A lift-out kennel floor is a rectangular frame with wires on top, and this member forms its front or rear edge. It must fit a room 518 mm wide between its drip strips and stand on two ledges, each 30 mm long and 25 mm deep, centred 220 mm either side of its middle; a side member of 15 mm square tube joins it at each end and brings 100 N when a 40 kg dog stands on the floor, while 26 wires at 18 mm pitch are welded across its top. Urine and daily washing reach every face, and the yearly number is 8,000.

The side members load it lightly, because they come down almost on the ledges. From a side member's centre to the nearest ledge edge is 13.5 mm, so 100 N gives only 1.4 N m. The wires bring more when the dog stands over this edge: all its 400 N at the middle of the 410 mm between the ledges would give 400 × 410 / 4 = 41 N m. With a section modulus of 227 mm³ that is 181 MPa, still under the 235 MPa at which S235 yields. What decides the section is the joint: the same 15 mm square tube as the sides, 1 mm wall, S235, so that mitred corners meet face to face and shut both tubes against urine.

At 512 mm long the frame has 6 mm of total play in the room's 518, enough to lift it in and out by hand. With the floor centred, the tube's 15 mm width lies fully on the 25 mm ledges.

The flat top gives all 26 wires one level for resistance welding. The tube has no holes. It is sawn to length with a mitre at each end, and powder coated with the finished grid.

The model, in CadQuery:

```python
"""Grid end."""

import cadquery as cq

SMALL_TUBE, CORNER = 15, 2
WALL = 1
GRID_W = 512


def mitre(length, w):
    middle = (length - w) / 2
    return (
        cq.Workplane("XY")
        .polyline([(-middle - w, -w), (middle + w, -w), (middle - w, w), (-middle + w, w)])
        .close()
        .extrude(w, both=True)
    )


def tube(length, w, h, wall=WALL):
    bore = cq.Workplane("XY").box(length, w - 2 * wall, h - 2 * wall).edges("|X").fillet(CORNER - wall)
    return cq.Workplane("XY").box(length, w, h).edges("|X").fillet(CORNER).cut(bore)


# The blank is overlong; the mitres bring it to length
result = tube(GRID_W + SMALL_TUBE, SMALL_TUBE, SMALL_TUBE).intersect(mitre(GRID_W, SMALL_TUBE))
```
